Third fuel tank of an unmanned helicopter, standing on a tray behind the mast. 40 a year.

Datum: the middle of the tray's top; x forward, y left, z up, in mm.

- The frame passes overhead at z = 200 and in front at x = 116. There are 150 mm free to either side.
- Two straps, 16 mm wide, cross over it at y = ±66. Inside they are 182 mm wide, with upper corners of 12 mm radius, and the undersides of their tops are at z = 190.
- Four sponge pads, 60 × 16 mm and 15 mm thick, lie on the tray under the straps, at x = ±45. They should be squeezed by a third.
- A push-in outlet points down at x = 60, y = -34, and a vent points up at x = 50, y = 34. Each needs a 31 mm hole.
- The tank holds at least 6 litres of petrol.
- It may not shift sideways or lift, though moulded sizes can vary by 2 mm.

The room is a box, so the tank is one too: 190 × 216 × 188 mm with edges rounded to 16 mm. It is rotationally moulded in HDPE with a 3 mm wall, which suits petrol and 40 a year, and it holds about 6.8 litres.

Two waists, 4 mm deep, run all the way round at y = ±66. The straps lie in them and so hold the tank sideways. The folds also stiffen the flat walls.

The tank's underside stands 6 mm above the tray, and the waists 10 mm. The 15 mm pads are therefore squeezed by 5 mm, a third, and push the tank up into its straps. If a moulding comes out 2 mm off, they still press. The top ends at 194 mm, 6 mm below the frame.

The two 31 mm ports are drilled after moulding, one in the floor and one in the top.

The model, in CadQuery:

```python
"""Rear tank. The origin is the middle of its underside, 6 mm above the tray's top; x is forward, y left, z up."""

import cadquery as cq

TANK_WALL = 3
NECK_PORT = (31, 25)
STRAP_W = 16
REAR_TANK = (190, 216, 188)
REAR_TANK_ROUND = 16
REAR_STRAPS_Y = (66, -66)
REAR_WAIST = 4
TANK_OUTLET = (60, -34)


def rear_waist(wall):
    """What a strap's waist takes from the rear tank, about the tank's middle."""
    long, _, high = (size - 2 * (REAR_WAIST + wall) for size in REAR_TANK)
    half = STRAP_W / 2 + 0.3 + 0.4 * wall
    sections = []
    for y, out in ((-half - REAR_WAIST, REAR_WAIST), (-half, 0), (half, 0), (half + REAR_WAIST, REAR_WAIST)):
        outline = (
            cq.Sketch()
            .rect(long + 2 * out, high + 2 * out)
            .vertices()
            .fillet(REAR_TANK_ROUND - REAR_WAIST - wall + out)
            .reset()
        )
        sections.append(outline.moved(cq.Location(cq.Vector(0, 0, y))))
    core = cq.Workplane("XZ").placeSketch(*sections).loft(ruled=True)
    return cq.Workplane("XY").box(long + 20, 2 * (half + REAR_WAIST), high + 20).cut(core)


def rear_tank_body(wall=0):
    body = (
        cq.Workplane("XY", origin=(0, 0, wall))
        .box(*(size - 2 * wall for size in REAR_TANK), centered=(True, True, False))
        .edges()
        .fillet(REAR_TANK_ROUND - wall)
    )
    waist = rear_waist(wall)
    for y in REAR_STRAPS_Y:
        body = body.cut(waist.translate((0, y, REAR_TANK[2] / 2)))
    return body


REAR_TANK_VENT = (50, 34)


def make_rear_tank():
    outlet = cq.Workplane("XY").moveTo(*TANK_OUTLET).circle(NECK_PORT[0] / 2).extrude(6)
    vent = (
        cq.Workplane("XY", origin=(0, 0, REAR_TANK[2]))
        .moveTo(*REAR_TANK_VENT)
        .circle(NECK_PORT[0] / 2)
        .extrude(-6)
    )
    return rear_tank_body().cut(rear_tank_body(TANK_WALL)).cut(outlet).cut(vent)


result = make_rear_tank()
```
